A pair of these holds the pivot pin of a rocking axle beam in a mobile robot's welded steel frame; we need 600 a year. Measured from the pin's axis, the pair joins two upright 5 mm frame plates whose inner faces lie 100 mm to each side and whose top edges are 26 mm up; those edges may be notched. The 20 mm pin runs level, parallel to the frame plates, through both parts. Between them sits a pivot boss that needs 65 mm with its bushes. The pin has a 50 mm flange, held by two M6 screws 36 mm apart on a level line through the axis. The beam pushes the pin up with as much as 5 kN, shared by the pair. Cables pass as close as 28.5 mm below the axis, and floors are wet at times.

Each part spans 200 mm and takes 2.5 kN upward in its middle. I cut it from 10 mm S355 plate, 54 mm high. As a simple beam that is 125 N m on about 4,500 mm³ at the pin's hole, or 28 MPa, and the thickness also gives the M6 screws a full thread.

The top 20 mm is 5 mm longer at each end. These tabs drop into notches in the frame plates and set the height for welding; the upward load goes through the welds. The lower edge stops 28 mm under the axis, only 0.5 mm above the nearest cable, so the cables must be tied down there to keep them from rubbing on it.

Welding would pull two finished holes out of line. So the laser leaves out the pin's hole and the threads, and both parts are drilled and reamed together in the finished frame. A 0.5 mm chamfer leads the pin in. The part is powder coated with the frame, with the pin's hole and the threads masked.

The model, in FreeCAD:

```python
"""Beam cheek. Two lie in notches of the frame plates and carry the rocking beam's pin, whose axis is at the origin. y is up, and z runs along the pin towards its flange."""

import math
import FreeCAD as App
import Part
from FreeCAD import Vector

LEAD_IN = 0.5


def circle_of(diameter, count, first=0):
    return [(diameter / 2 * math.cos(a), diameter / 2 * math.sin(a)) for a in (math.radians(first + 360 * k / count) for k in range(count))]


FRAME_TOP = 165
PLATE_TOP = FRAME_TOP - 1  # the top edges of the frame plates, above the floor
WEB_X, WEB_T = 100, 5
PIN_D = 20
CASTOR_H = 100
PAD_T = 8
BEAM_H = 60
BEAM_Z = CASTOR_H + PAD_T + BEAM_H / 2
CHEEK_T = 10
CHEEK_LOW = 110
CHEEK_TAB_H = 20
BEAM_PIN_SCREWS = circle_of(36, 2)


def holes(diameter, places):
    return [Part.makeCylinder(diameter / 2, CHEEK_T, Vector(x, y, 0)) for x, y in places]


def rims(part, *diameters_and_heights):
    """The round edges at these (diameter, z)."""
    return [e for e in part.Edges if isinstance(e.Curve, Part.Circle) and any(abs(2 * e.Curve.Radius - d) < 0.01 and abs(e.Curve.Center.z - z) < 0.01 for d, z in diameters_and_heights)]


top = PLATE_TOP - BEAM_Z
height = PLATE_TOP - CHEEK_LOW
body = Part.makeBox(2 * WEB_X, height, CHEEK_T, Vector(-WEB_X, top - height, 0))
tabs = Part.makeBox(2 * (WEB_X + WEB_T), CHEEK_TAB_H, CHEEK_T, Vector(-WEB_X - WEB_T, top - CHEEK_TAB_H, 0))
part = body.fuse(tabs).removeSplitter()
part = part.cut(holes(PIN_D, [(0, 0)]) + holes(6, BEAM_PIN_SCREWS))
part = part.makeChamfer(LEAD_IN, rims(part, (PIN_D, CHEEK_T)))

result = part
Part.show(result)
```
